Arm boards, drape holders and a control box clamp to a rail along each side of a patient table. Clamps follow EN ISO 19054, so the section is 25 x 10 mm, and they slide on from the ends. The table's side beam is 1,876 mm long and has five M6 threads at 420 mm pitch, centred on its length. Spacers hold the rail 20 mm off the beam, and nothing may stand out from its front face. Allow for a person leaning on it with 500 N midway between two fixings. Blood, saline and disinfectant reach every surface. 160 rails are made in a year.

With the section given by the standard, what remains is material, length and fixing. Coated steel would soon be scratched bare by clamps, so the rail is 304 stainless, sawn from 25 x 10 mm bar with 1 mm edge radii and passivated.

A leaning load of 500 N between fixings gives at most 500 x 420 / 4 = 52.5 N m. Downward that is about 50 MPa; pushed inward it is 52,500 / (25 x 10² / 6) = 126 MPa, which 304 still bears, so 420 mm between supports will do.

The length is 1,790 mm: 55 mm beyond the last screw at each end, and 43 mm short of the beam's ends. Five countersunk holes for M6 sit on the centre line, so the heads lie flush and clamps pass over them. They are drilled in a jig to match the beam.

The part in CadQuery (millimetres):

```python
"""Accessory rail."""

import cadquery as cq


def row(middle, pitch, count):
    return [middle + (k - (count - 1) / 2) * pitch for k in range(count)]


CLEAR = {3: 3.4, 4: 4.5, 5: 5.5, 6: 6.6, 8: 9, 10: 11, 12: 13.5}
SUNK_HEAD = 2.24
SIDE_RAIL_L = 1790
SIDE_RAIL_SIZE = (10, 25)
SIDE_RAIL_HOLES = row(0, 420, 5)

rail = (
    cq.Workplane("XY")
    .box(SIDE_RAIL_L, SIDE_RAIL_SIZE[1], SIDE_RAIL_SIZE[0], centered=(True, True, False))
    .edges("|X")
    .fillet(1)
    .faces(">Z")
    .workplane(origin=(0, 0, 0))
    .pushPoints([(x, 0) for x in SIDE_RAIL_HOLES])
    .cskHole(CLEAR[6], SUNK_HEAD * 6, 90)
)

result = rail
```
